First wheel of a toy clockwork. It turns freely on the 1.5 mm winding shaft, and takes the spring's torque from a one-way catch: 5.6 N mm at full wind, 10 at most, at 40 rpm.

Heights are in mm from the case floor. A bearing ring of 3.1 diameter round the shaft is 0.5 high, and the middle plate is at 4.2. The catch is a nylon piece on the shaft with two springy arms, at height 3.3 to 4.1, whose tips spring out to a radius of 4.65. They should drive clockwise, seen from the middle plate, and click past the other way, about every 30 degrees.

The wheel drives a nylon pinion 7.77 away: module 0.3, 12 teeth, 20 degrees, profile shift +0.4, height 2.15 to 4.1. The ratio is 3.33 to 1. Below that pinion, at height 1.35 to 2.15, sits a wheel of 7.3 diameter on the same shaft. 200,000 a year; a trace of oil.

The ratio gives 40 teeth of module 0.3, with a shift of −0.4 to match the pinion. At 10 N mm the teeth carry 10 / 6 = 1.7 N over a width of 1.7 mm, which moulded acetal takes easily, and acetal runs well against the nylon pinion and arms. Cutting 200,000 a year would add cost for nothing.

The catch fits inside the wheel. A recess 0.9 mm deep holds twelve saw teeth between radii of 4.3 and 4.7 mm, which gives a click every 30 degrees and leaves 0.8 mm of rim under the gear teeth. The mouth is bevelled at 45 degrees, so the arms close by themselves as the wheel goes on.

A hub 3.7 mm across stands 1.8 mm down to the bearing ring with 0.1 mm of end play. It carries a short rib for the gate. The gate's scar then lies outside the ring, over free space, and needs no trimming. The hub and its rib stay within 3.1 mm of the axis and clear the neighbouring wheel.

The model, in CadQuery:

```python
"""Main gear. Its axis is z, and the case floor lies at z = -3.8, with the middle plate above."""

from math import acos, cos, degrees, radians, sin, tan
import cadquery as cq


def polar(length, angle):
    return (length * cos(radians(angle)), length * sin(radians(angle)))


WALL = 1.1
PLAY = 0.05  # a side, at glued seats and in the walking gear
FINE_PLAY = 0.04  # a side, at the motor's journals, whose moulds hold 0.03, and at the ankles
LEAD_IN = 0.3
SHAFT_R = 0.75
MOTOR_HALF, CASE_WALL = 4.6, 0.8
PARTITION_X = 0.4
GEAR_FLOOR = CASE_WALL - MOTOR_HALF
END_PLAY = 0.1
THRUST_RING = 0.2  # on the gear case's floor, round each bearing
WHEEL, WHEEL_GAP = 0.8, 0.25  # the gap is more than two wheels can float toward each other
IDLER_X = GEAR_FLOOR + THRUST_RING + END_PLAY  # the three planes of wheels
CAM_WHEEL_X = IDLER_X + WHEEL + WHEEL_GAP
MAIN_X = CAM_WHEEL_X + WHEEL + WHEEL_GAP
GEAR_TOP = PARTITION_X - END_PLAY
MAIN_MODULE = 0.3
MAIN_TEETH = 40
MAIN_GATE_R, MAIN_RING = 2.5, 0.5  # the main gear's gate lies outside its thrust ring, whose height is room for the scar
MAIN_HUB_X = GEAR_FLOOR + MAIN_RING + END_PLAY
SHIFT, BACKLASH, PRESSURE_ANGLE = 0.4, 0.08, 20
RATCHET_TEETH, RATCHET_R, RATCHET_TIP = 12, 4.7, 4.3


def level(z):
    return cq.Workplane("XY", origin=(0, 0, z))


def gear(plane, module, teeth, shift):
    """Involute teeth, the first on +x."""
    pitch, pressure = module * teeth / 2, radians(PRESSURE_ANGLE)
    base, root = pitch * cos(pressure), pitch + module * (shift - 1.25)
    tip = pitch + module * (shift + 1)
    at_pitch = 90 / teeth + degrees((shift * module * tan(pressure) - BACKLASH / 4) / pitch)

    def half_tooth(radius):
        roll = acos(min(base / radius, 1))
        return at_pitch + degrees(tan(pressure) - pressure - tan(roll) + roll)

    start = max(base, root + 0.03)
    flank = [start, (2 * start + tip) / 3, tip]
    foot = half_tooth(start)
    profile = plane.moveTo(*polar(root, -foot))
    for k in range(teeth):
        middle = 360 * k / teeth
        rise, fall = ([polar(r, middle + way * half_tooth(r)) for r in flank] for way in (-1, 1))
        profile = (
            profile.lineTo(*rise[0])
            .threePointArc(rise[1], rise[2])
            .lineTo(*fall[2])
            .threePointArc(fall[1], fall[0])
            .lineTo(*polar(root, middle + foot))
        )
        if k < teeth - 1:
            profile = profile.lineTo(*polar(root, middle + 360 / teeth - foot))
    return profile.close()


def make_main_gear():
    recess, step = MAIN_X + WHEEL, 360 / RATCHET_TEETH
    wheel = gear(level(MAIN_X), MAIN_MODULE, MAIN_TEETH, -SHIFT).extrude(GEAR_TOP - MAIN_X)
    saw = [polar(r, step * k) for k in range(RATCHET_TEETH) for r in (RATCHET_TIP, RATCHET_R)]
    wheel = wheel.cut(level(recess).polyline(saw).close().extrude(GEAR_TOP - MAIN_X))

    # The teeth are bevelled at the mouth, which closes the pawl's arms as they go in
    bevel = RATCHET_R - RATCHET_TIP + 2 * PLAY
    mouth = RATCHET_R + PLAY
    wheel = wheel.cut(
        cq.Workplane(obj=cq.Solid.makeCone(mouth - bevel, mouth, bevel, pnt=cq.Vector(0, 0, GEAR_TOP - bevel)))
    )

    # A rib of the hub takes the gate, and keeps its scar off the thrust ring
    hub = level(MAIN_HUB_X).circle(SHAFT_R + WALL).extrude(MAIN_X - MAIN_HUB_X)
    rib = (
        level(MAIN_HUB_X)
        .center(MAIN_GATE_R / 2, 0)
        .slot2D(MAIN_GATE_R + WALL, WALL)
        .extrude(MAIN_X - MAIN_HUB_X)
    )
    bore_r = SHAFT_R + FINE_PLAY
    return (
        wheel.union(hub.union(rib))
        .copyWorkplane(level(recess))
        .cskHole(2 * bore_r, 2 * (bore_r + LEAD_IN), 90)
    )


result = make_main_gear()
```
